Each end of a robot's 8.6 kg battery needs a stop that also holds that end down, and the same part must serve both ends: 400 a year. Taking the middle of the battery's foot as datum, its end face is at y = -190 and its top at z = 108; the floor beside it, at z = 0, has M4 threads at x = ±25, y = -207.5, and a foam pad of 80 × 40 mm, 4 mm thick when squeezed, lies on the battery's top at that end. At the rear, plugs occupy the end face beyond x = ±46, and the part comes off there whenever the battery is changed; braking at 2 m/s² pushes the battery against it with 17 N.

One strip can do both jobs. I laser-cut it from 2 mm aluminium 5052-H32 and bend it twice, into a foot, an upright and a lip.

- Width 80 mm: as wide as the pad, and narrow enough to pass between the plugs.
- Upright: 0.5 mm from the battery's end, so that it goes on easily and still leaves little play.
- Lip: its underside is at z = 112, which squeezes the pad to its 4 mm, and it reaches over the pad's full 40 mm.
- Foot: two 4.5 mm holes, open from above, so that either ordinary or thumb screws can hold it.

If the battery pushed only at its top edge, the foot's bend would see 17 N × 110 mm / 53 mm³ = 35 MPa, far below what this alloy bears.

CAD program (OpenSCAD, mm):

```openscad
// Battery strap, drawn in its place at the front; turned half round, it serves the rear.
// It stops the battery's end, and its lip holds that end down.

$fn = 96;
eps = 0.01;

CLEAR_4 = 4.5;  // clearance hole
BRACKET_T = 2;  // thickness of the sheet; an inside radius is one thickness
BATTERY_L = 380;
BATTERY_H = 108;
PAD_FITTED = 4;
STRAP_W = 80;
STRAP_FOOT = 26;
STRAP_LIP = 44;
STRAP_Y = BATTERY_L / 2 + 0.5 + BRACKET_T / 2;
STRAP_SCREWS = [for (x = [-25, 25]) [x, -STRAP_Y - 16]];  // of the front strap

STRAP_H = BATTERY_H + PAD_FITTED;

z = BRACKET_T / 2;
bend_r = 1.5 * BRACKET_T;  // along the middle line

function arc(c, r, from, to, steps = $fn / 4) =
    [for (i = [0:steps])
        let (a = from + (to - from) * i / steps)
        c + r * [cos(a), sin(a)]];

// One skin of the sheet, from foot to lip, at distance d from its middle line
function skin(d) = concat(
    [[-STRAP_Y - STRAP_FOOT, z - d]],
    arc([-STRAP_Y - bend_r, z + bend_r], bend_r + d, -90, 0),
    arc([-STRAP_Y + bend_r, STRAP_H + z - bend_r], bend_r - d, 180, 90),
    [[STRAP_LIP - STRAP_Y, STRAP_H + z - d]]
);

function reversed(points) = [for (i = [len(points) - 1:-1:0]) points[i]];

// The section of the strap, bent around its middle line
module bent_section() {
    polygon(concat(skin(BRACKET_T / 2), reversed(skin(-BRACKET_T / 2))));
}

module strap() {
    difference() {
        rotate([90, 0, 90])
            linear_extrude(height = STRAP_W, center = true)
                bent_section();
        for (p = STRAP_SCREWS)
            translate([p[0], p[1], -eps])
                cylinder(d = CLEAR_4, h = BRACKET_T + 2 * eps);
    }
}

strap();
```
